A 22 mm conduit comes down a robot's wrist and must end there, while two 4 mm leads from it go on into the turning head. Measured along the tool axis from the wrist centre, the conduit's M20 fitting enters at 28 mm, parallel to the axis and 64 mm from it, with 13 mm of thread. The wrist is a painted sand casting about 84 mm across, swelling slightly toward the centre and varying from piece to piece. It is an elbow: its other leg, as thick, runs off from the wrist centre square to the tool axis, on the side away from the conduit. The head starts to turn at 58 mm, with an open-topped cup of 102 mm inside and 106 mm outside that takes the leads and should be roofed against dirt. Expect tugs on the conduit. 100 a year.

The shape is a ring with a boss and a bent passage inside, made 100 times a year, so I sinter it from PA12, tap the M20 thread and paint it.

The ring is 110 mm across, so it roofs the 106 mm cup, and lies from 51 to 56.5 mm, which leaves 1.5 mm to the turning head. Its bore follows the casting's own shape with 0.15 mm for adhesive. A 1 mm slit opposite the boss lets it spring open to castings that come out large. On small ones it closes by only 1/π = 0.3 mm of diameter, and a sand casting of this size can be 0.8 mm under. That leaves 0.15 + (0.8 - 0.3)/2 = 0.4 mm a side, so the adhesive must be a gap-filling epoxy paste.

The boss is 28 mm across, with 4 mm of wall round the thread. A web as wide as the boss ties it to the ring and is bonded to the casting as well, so a tug on the conduit is spread over more than the thin ring. From the thread a passage 15 mm wide leads inward and opens above the cup, where the leads drop in without a sharp bend.

The part in build123d (millimetres):

```python
"""Conduit collar. It roofs the cable cup, and leads the conduit's leads into it. Slit, it springs open to a large casting of the wrist and closes a little on a small one, where the adhesive fills the rest, and is bonded there at a height gauged from the tool flange, which carries the head. Z runs along the tool axis from the wrist centre toward the head, so the part is drawn upside down: the cup lies at larger z."""

import functools
import math
from dataclasses import dataclass
from build123d import *

GLUE_LINE = 0.15  # for the adhesive between collar and casting
PRINT_WALL = 2.5
RING_WIDTH = 8
CASE_FLANGE = 4
PLATE_SPIGOT = 3
WAVE_WASHER = 2
READER_HEIGHT = 10.6
TAIL_SUPPORT = 5
TAIL_LIP = 1
CORNER_SWELL = 0.1


@dataclass(frozen=True)
class Drive:
    """The two drives of one module. Heights run outward along an axis, from where the two axes cross."""
    name: str
    size: int  # of the strain-wave gear
    od: float
    face: float
    gear: tuple  # outside, bolt circle, length, length of the fixed ring
    output: tuple  # outside, bolt circle, bore
    screw: float
    bolts: int  # on each ring of the gear
    screw_lengths: tuple  # gear to housing, link to gear, brake to case
    case_od: float
    case_screw: float
    stator: tuple  # outside, bore, length
    bearing: tuple  # number, bore, outside, width, over the inner ring
    seal: tuple  # outside, width
    hub: float
    shaft_bore: float
    tube: float
    brake: tuple  # outside, length
    reader: float
    flange: float
    link_wall: float
    link_end: float
    cap: float
    watts: int
    lead: float  # of the motor, over its insulation
    torque: tuple  # motor, brake, joint rated, joint peak
    grams: tuple  # stator, magnet ring, gear, brake

    journal = property(lambda j: j.bearing[1])
    nose = property(lambda j: j.journal - 1)
    rotor_seat = property(lambda j: j.journal + 2.5)
    ring_seat = property(lambda j: j.face - RING_WIDTH)
    front_wall = property(lambda j: j.face + 3 - j.bearing[3])
    gear_foot = property(lambda j: j.face + CASE_FLANGE)
    hub_top = property(lambda j: j.gear_foot + j.seal[1] + 1)
    gear_top = property(lambda j: j.gear_foot + j.gear[2])
    wave_foot = property(lambda j: j.gear_top - 15)
    wave_top = property(lambda j: j.gear_top - 5)
    link_seat = property(lambda j: j.gear_top + j.flange)
    link_back = property(lambda j: j.link_seat + j.link_wall)
    stator_top = property(lambda j: j.front_wall - 2)
    stator_foot = property(lambda j: j.stator_top - j.stator[2])
    case_rear = property(lambda j: j.stator_foot - 5)
    plate_top = property(lambda j: j.case_rear + PLATE_SPIGOT)
    plate_back = property(lambda j: j.plate_top - j.bearing[3] - WAVE_WASHER - 2)
    brake_back = property(lambda j: j.plate_back - j.brake[1])
    shaft_tail = property(lambda j: j.brake_back - 4)
    tube_shoulder = property(lambda j: j.brake_back - 5)
    reader_back = property(lambda j: j.brake_back - READER_HEIGHT)
    support_back = property(lambda j: j.reader_back - TAIL_SUPPORT)
    tube_tail = property(lambda j: j.support_back + TAIL_LIP + 0.5)
    tube_seat = property(lambda j: j.tube - 0.6)
    case_pcd = property(lambda j: (j.case_od + j.stator[0]) / 2)
    lead_r = property(lambda j: j.stator[0] / 2 - 5)
    felt = property(lambda j: j.nose + 6)
    skirt = property(lambda j: j.gear[0] + 3)
    pilot = property(lambda j: j.tube + 12)
    recess = property(lambda j: j.output[1] + 12)
    cap_top = property(lambda j: round(0.47 * j.od))


WRIST = Drive("Wrist", 14, od=84, face=72, gear=(70, 64, 28, 15), output=(50, 44, 37), screw=3, bolts=8, screw_lengths=(30, 16, 16), case_od=57, case_screw=2.5,
              stator=(46, 27, 15), bearing=(6803, 17, 26, 5, 19.9), seal=(23, 3), hub=32, shaft_bore=13, tube=12, brake=(45, 11), reader=38,
              flange=4, link_wall=6, link_end=136, cap=66, watts=100, lead=1.5, torque=(0.25, 0.3, 14, 36), grams=(100, 22, 410, 100))
WRIST_COLLAR, GLAND_R, GLAND_Z, GLAND_BOSS, GLAND_THREAD = (110, 51, 56.5, 1), 64, 28, 28, 13  # collar: across, from, to, slit
LOOP_ROOM = 102
PITCH = {2: 0.4, 2.5: 0.45, 3: 0.5, 4: 0.7, 5: 0.8, 6: 1, 8: 1.25, 10: 1.5, 12: 1.75, 20: 1.5}
UP = Vector(0, 0, 1)


def frame(origin, z, x):
    return Plane(origin, x_dir=x, z_dir=z).location


def rod(d, z0, z1, x=0, y=0):
    return Solid.make_cylinder(d / 2, z1 - z0, Plane((x, y, z0)))


def slab(x0, x1, y0, y1, z0, z1):
    return Solid.make_box(x1 - x0, y1 - y0, z1 - z0, Plane((x0, y0, z0)))


def chamfered(points):
    """A closed outline of (r, z); a third figure chamfers that corner."""
    out = []
    for k, p in enumerate(points):
        if len(p) == 2:
            out.append(p)
            continue
        for q in (points[k - 1], points[(k + 1) % len(points)]):
            part = p[2] / math.dist(p[:2], q[:2])
            out.append((p[0] + (q[0] - p[0]) * part, p[1] + (q[1] - p[1]) * part))
    return out


def half_section(points):
    return Face(Wire.make_polygon([(r, 0, z) for r, z in chamfered(points)]))


WRIST_MODULE = frame((0, 0, 0), (1, 0, 0), (0, 1, 0))


@functools.cache
def module_skin(j, wall=0, short=0):
    """The elbow-shaped body of a module: ellipses fanned about its inner corner."""
    r, e, sections = j.od / 2 - wall, j.ring_seat - short, []
    for k in range(13):
        a = math.radians(7.5 * k)
        c, s = abs(math.cos(a)), math.sin(a)
        swell = CORNER_SWELL * j.od / 2 * math.sin(2 * a) ** 2
        near, far = (e - r) / (c ** 2.4 + s ** 2.4) ** (1 / 2.4), (e + r) / (c ** 6 + s ** 6) ** (1 / 6) + swell
        out, mid = Vector(-s, -c, 0), (near + far) / 2
        across = Plane(Vector(e, e, 0) + out * mid, x_dir=out, z_dir=out.cross(UP))
        sections.append(Wire([Edge.make_ellipse((far - near) / 2, r + swell, across, start, start + 120) for start in (0, 120, 240)]))
    return Solid.make_loft(sections)


(d, z0, z1, slit), root, inner = WRIST_COLLAR, GLAND_Z + GLAND_THREAD, WRIST.od / 2 + 1.5
with BuildPart() as collar:
    revolve(half_section([(0, z0), (d / 2, z0, 2.5), (d / 2, z1), (0, z1)]), Axis.Z)
    add([rod(GLAND_BOSS, GLAND_Z, z1, 0, -GLAND_R), slab(-GLAND_BOSS / 2, GLAND_BOSS / 2, -GLAND_R, 0, root, z1)])
    add([module_skin(WRIST, -GLUE_LINE).moved(WRIST_MODULE), slab(-slit / 2, slit / 2, 0, d, z0, z1)], mode=Mode.SUBTRACT)
    with BuildSketch(Plane.YZ):
        Polygon((-GLAND_R - 7, root), (7 - GLAND_R, root), (-inner, root + 7), (-inner, z1 + 1), (-LOOP_ROOM / 2 - 2, z1 + 1), (-LOOP_ROOM / 2 - 2, z1 - PRINT_WALL), (-GLAND_R - 7, root + 8), align=None)
    extrude(amount=7.5, both=True, mode=Mode.SUBTRACT)
    add([rod(20 - PITCH[20], GLAND_Z - 1, root, 0, -GLAND_R), rod(20, root, root + 5, 0, -GLAND_R)], mode=Mode.SUBTRACT)  # printed at the core size of the M20 thread

result = collar.part
```
